The lower half of a hand remote, this part houses two AAA cells (10.5 x 44.5 mm) side by side and supports the circuit board. The datum is the centre of the main key, on the remote's underside, with y toward the front. The upper half meets it 11 mm up, on an outline 46.2 mm wide that runs from y = 21.5 to -91.3, and has bosses for 2.2 mm tapping screws at (±16.6, -15) and (0, -78). The board's underside lies at 13 mm. Contacts soldered to it hang down at y = -8 and -57.6, in line with cells at x = ±5.5; the plus contacts, 4.3 mm wide, stand at the front for x = 5.5 and at the back for x = -5.5, and reach 1.2 mm into the bay. A door 1.6 mm thick and 24.6 mm wide closes the bay from y = -8.2 to -66, with a 5 mm tongue in front at x = -1 and a 2.2 mm screw at (0, -62). A reversed cell must not make contact. 60,000 a year.

The shell is ABS with a 1.8 mm wall, moulded without slides because every opening faces straight down or up. The bay is 22.4 mm wide and 49.6 mm long. Ribs round it rise to 13 mm and carry the board beside the contacts, and one more rib supports it under the keys.

Beside each plus contact stand two shoulders, 4.5 mm apart, that reach about 0.45 mm further into the bay than the contact. A cell's narrow plus pole passes between them. The flat end of a reversed cell stops on them first, so no current flows.

The door lies in a recess with 0.2 mm of play all round, on a ledge. The ledge is 1.3 mm thick and runs forward under the front rib to y = -6.6, which is 1.4 mm past the recess. If it ended at y = -10, a film only 0.2 mm thick and up to 1.2 mm wide would be left of the floor in the recess's two front corners, too thin to mould soundly; if it ended level with the recess at y = -8, less than 0.5 mm would join it to the floor beside the rib. A gap in the ledge and the front rib lets the door's tongue in, and a small boss behind the bay takes its screw. The three housing screws sit in wells 4.5 mm wide, which leave 1.4 mm under their heads at the seam.

The part in build123d (millimetres):

```python
"""Remote bottom."""

import functools
import math
from build123d import *

DRAFT = 0.6  # degrees, on bosses and ribs
RIB = 1.4
SMALL_BOSS, SMALL_PILOT, SMALL_CLEAR = 4.6, 1.75, 2.4  # for tapping screws 2.2
REMOTE = [(0, 21.5), (9, 20.2), (16.5, 15.7), (21.6, 7.8), (23.1, -2), (22.6, -13), (21.7, -26), (20.4, -40), (18.8, -54), (16.7, -66), (13.9, -77), (10.2, -85), (5.5, -89.8), (0, -91.3)]
REMOTE_SEAM, REMOTE_HIGH, REMOTE_WALL, REMOTE_EDGE = 11, 18, 1.8, 5
KEY_PLAY = 0.2
REMOTE_BOARD_Z = 13
REMOTE_SCREWS, REMOTE_SCREW_Z = [(16.6, -15), (-16.6, -15), (0, -78)], 9.6
BAY_FRONT = -8
BAY_BACK = -57.6
BAY_WIDE = 22.4
AAA_X = 5.5
CONTACT = 0.4
CONTACT_NUB = 0.8
PLUS_GAP, PLUS_AHEAD = 4.5, 0.4  # shoulders beside each plus contact keep a reversed cell off it
DOOR, DOOR_WIDE, DOOR_BACK, DOOR_SCREW = 1.6, 24.6, -66, (0, -62)
TONGUE_X = -1
TONGUE_WIDE = 5


def prism(sketch, z0, z1, draft=DRAFT, mode=Mode.ADD):
    """The sketch drawn from height z0 to z1, narrowing by the draft."""
    solids = [Solid.extrude_taper(f, (0, 0, abs(z1 - z0)), draft) if draft else Solid.extrude(f, (0, 0, abs(z1 - z0)))
              for f in (face if face.normal_at().Z > 0 else -face for face in sketch.faces())]
    add([(s if z1 > z0 else s.mirror(Plane.XY)).moved(Pos(0, 0, z0)) for s in solids], mode=mode)


def turned(profile, places=((0, 0),), mode=Mode.ADD):
    """The outline (radius, height) revolved about an upright axis at each place."""
    solid = Solid.revolve(Face(Wire.make_polygon([(r, 0, z) for r, z in profile])), 360, Axis.Z)
    add([solid.moved(p if isinstance(p, Location) else Pos(*p)) for p in places], mode=mode)


def posts(places, d, z0, z1, draft=DRAFT, mode=Mode.ADD):
    """Round bosses, d across at their free end z1."""
    turned([(0, z0), (d / 2 + abs(z1 - z0) * math.tan(math.radians(draft)), z0), (d / 2, z1), (0, z1)], places, mode)


def holes(places, d, z0, z1, lead_in=0):
    """Straight holes from their mouth z0 to z1."""
    way = math.copysign(lead_in, z1 - z0)
    turned([(0, z0), (d / 2 + lead_in, z0), *([(d / 2, z0 + way)] if lead_in else []), (d / 2, z1), (0, z1)], places, Mode.SUBTRACT)


def strips(lines, thick):
    """A rectangle along each line."""
    with BuildSketch() as plan:
        for a, b in lines:
            with Locations(Pos((a[0] + b[0]) / 2, (a[1] + b[1]) / 2) * Rot(0, 0, math.degrees(math.atan2(b[1] - a[1], b[0] - a[0])))):
                Rectangle(math.dist(a, b), thick)
    return plan.sketch


def rounded(x0, x1, y0, y1, radius):
    with BuildSketch() as plan:
        with Locations(((x0 + x1) / 2, (y0 + y1) / 2)):
            RectangleRounded(abs(x1 - x0), abs(y1 - y0), radius)
    return plan.sketch


def remote_line(inset, z=0):
    loop = [Vector(*p) for p in REMOTE + [(-x, y) for x, y in REMOTE[-2:0:-1]]][::-1]
    curve = Edge.make_spline(loop, periodic=True)
    points = [curve.position_at(t) + Vector(0, 0, 1).cross(curve.tangent_at(t)) * inset + Vector(0, 0, z) for t in ((k + 0.5) / 48 for k in range(48))]
    return Wire([Edge.make_spline(points, periodic=True, parameters=list(range(49)))])


@functools.cache
def remote_half(inset, face_z):
    """The body of the upper or lower half, from the seam to its flat face, that far inside the skin."""
    way, edge = math.copysign(1, face_z - REMOTE_SEAM), REMOTE_EDGE - inset
    return Solid.make_loft([remote_line(inset + edge * (1 - math.cos(t)), REMOTE_SEAM + (face_z - way * inset - REMOTE_SEAM) * math.sin(t) / math.sin(math.radians(85)))
                            for t in map(math.radians, (0, 15, 30, 45, 60, 73, 85))])


def door_outline(more):
    return rounded(-DOOR_WIDE / 2 - more, DOOR_WIDE / 2 + more, DOOR_BACK - more, BAY_FRONT - KEY_PLAY + more, 2.5 + more)


@functools.cache
def make_remote_bottom():
    side, root = BAY_WIDE / 2, REMOTE_WALL - 0.6
    with BuildPart() as inside:
        prism(rounded(-DOOR_WIDE / 2 - 1.4, DOOR_WIDE / 2 + 1.4, DOOR_BACK - 1.4, BAY_FRONT + 1.4, 2), root, DOOR + 1.3, draft=0)  # the door's ledge
        prism(strips([((TONGUE_X, BAY_FRONT - 1), (TONGUE_X, BAY_FRONT + 2))], TONGUE_WIDE + 1), root - 1, DOOR + 2, draft=0, mode=Mode.SUBTRACT)  # the tongue's way through it
        prism(strips([((way * (side + 0.8), -21), (way * (side + 0.8), BAY_BACK + 2)) for way in (1, -1)] + [((-side + 1.5, BAY_BACK - 0.8), (side - 1.5, BAY_BACK - 0.8))]
                     + [((TONGUE_X + way * (TONGUE_WIDE / 2 + 0.2), BAY_FRONT + 0.8), (way * (side - 0.5), BAY_FRONT + 0.8)) for way in (1, -1)] + [((-9, 13), (9, 13))], RIB + 0.2), root, REMOTE_BOARD_Z)
        posts([DOOR_SCREW], SMALL_BOSS, root, DOOR + 7)
        prism(strips([(DOOR_SCREW, (0, BAY_BACK - 0.8))], 3), root, DOOR + 6)
        posts(REMOTE_SCREWS, 7, root, REMOTE_SEAM)
        prism(strips([((x, y), (math.copysign(22, x), y)) for x, y in REMOTE_SCREWS[:2]], 4.6), root, REMOTE_SEAM - 0.5)
        with BuildPart(mode=Mode.INTERSECT):
            add(remote_half(REMOTE_WALL / 2, 0))
            prism(Face(remote_line(REMOTE_WALL / 2)), REMOTE_SEAM, REMOTE_HIGH, draft=0)
    with BuildPart() as bottom:
        add(remote_half(0, 0))
        add(remote_half(REMOTE_WALL, 0), mode=Mode.SUBTRACT)
        add(inside.part)
        prism(door_outline(KEY_PLAY), -1, DOOR, draft=0, mode=Mode.SUBTRACT)
        prism(rounded(-side, side, BAY_BACK, BAY_FRONT, 1.5), 0, DOOR + 1.3, draft=0, mode=Mode.SUBTRACT)
        prism(strips([((x, y + way * 0.5), (x, y - way * (CONTACT + CONTACT_NUB + PLUS_AHEAD + 0.06))) for way, y in ((1, BAY_FRONT), (-1, BAY_BACK))
                      for x in (way * AAA_X + (PLUS_GAP + RIB) / 2, way * AAA_X - (PLUS_GAP + RIB) / 2)], RIB), DOOR + 0.1, REMOTE_SEAM)  # the plus contacts' shoulders
        posts(REMOTE_SCREWS, 4.5, -1, REMOTE_SCREW_Z, mode=Mode.SUBTRACT)
        holes(REMOTE_SCREWS, SMALL_CLEAR, REMOTE_SEAM, REMOTE_SCREW_Z)
        holes([DOOR_SCREW], SMALL_PILOT, DOOR, DOOR + 7)
    return bottom.part


result = make_remote_bottom()
```
